Until an SC plug is used, dust must be kept off its polished ferrule tip by something that fingers can pull off and refit. The ferrule is 2.499 mm in diameter and stands 1.65 mm out of the plug's nose; its first 0.5 mm is chamfered. Round it the nose has a bore, 4.8 mm at its narrowest and 5.4 mm deep. Nothing may touch the tip. The ferrule gives way backwards against a spring of 8 N, so the push to fit must stay below that. Sealing against water isn't asked for. Each year takes 400,000.

A light, repeatable grip on a hard ceramic pin calls for a soft material, so the cap is moulded in TPE. A rigid one would turn small size errors into large changes of force.

The blind bore is 0.2 mm smaller than the ferrule, but only over 1.2 mm behind the chamfer. Towards its mouth it opens to 0.1 mm over the ferrule, and to 0.3 mm at the lead-in. That short grip should keep the push below the spring's 8 N, which a first article has to prove.

The stem is 4.5 mm in diameter and tapers slightly, so it enters the 4.8 mm nose freely. It ends 0.2 mm short of the nose's floor, while the bore ends 0.8 mm ahead of the tip. Pushed too far, the cap bottoms before it can touch the glass.

A 5.8 mm head, 1.3 mm thick, gives the fingers an edge.

CAD program (FreeCAD, mm):

```python
"""SC cap."""

from math import radians, tan
import FreeCAD as App
import Part
from FreeCAD import Vector

DRAFT = 0.5
TAPER = 2 * tan(radians(DRAFT))  # what the drafted stem loses in diameter a millimetre
PLAY = 0.2  # between the stem's end and the nose's floor
TIGHT = 0.2  # by which the bore is smaller than the ferrule that it grips
CAP_GRIP = 1.2  # the length of ferrule that a cap grips, with less force than the ferrule's spring has
SC_FERRULE_D = 2.499
SC_TIP = -1.65
SC_NOSE_L = 5.4
SC_CAP_D, SC_CAP_HEAD_D, SC_CAP_HEAD_L, SC_CAP_FROM, SC_CAP_TO = 4.5, 5.8, 1.3, -4.2, SC_NOSE_L - PLAY


def spun(profile):
    """Revolves corners (diameter, z) about the plug's axis."""
    points = [Vector(d / 2, 0, z) for d, z in profile]
    face = Part.Face(Part.makePolygon(points + points[:1]))
    return face.revolve(Vector(0, 0, 0), Vector(0, 0, 1), 360)


def solid(contour):
    """Revolves a contour that is closed along the axis."""
    return spun([(0, contour[0][1]), *contour, (0, contour[-1][1])])


stem = SC_CAP_D
head = SC_CAP_HEAD_D
thick = SC_CAP_HEAD_L
start = SC_CAP_FROM
end = SC_CAP_TO
ferrule_d = SC_FERRULE_D
tip = SC_TIP

piece = solid([(head, start), (head, start + thick), (stem, start + thick), (stem - (end - start) * TAPER, end)])
piece = piece.makeFillet(0.3, [e for e in piece.Edges if e.BoundBox.ZMax < start + 0.01])
grip = tip + 0.5 + CAP_GRIP
bore = solid([(ferrule_d - TIGHT - 0.05, tip - 0.8), (ferrule_d - TIGHT, grip), (ferrule_d + 0.02, grip + 0.4), (ferrule_d + 0.1, end - 0.3),
              (ferrule_d + 0.3, end)])  # grips the ferrule behind its chamfer, and the stem bottoms in the nose before the cap can touch the tip

result = piece.cut(bore)
Part.show(result)
```
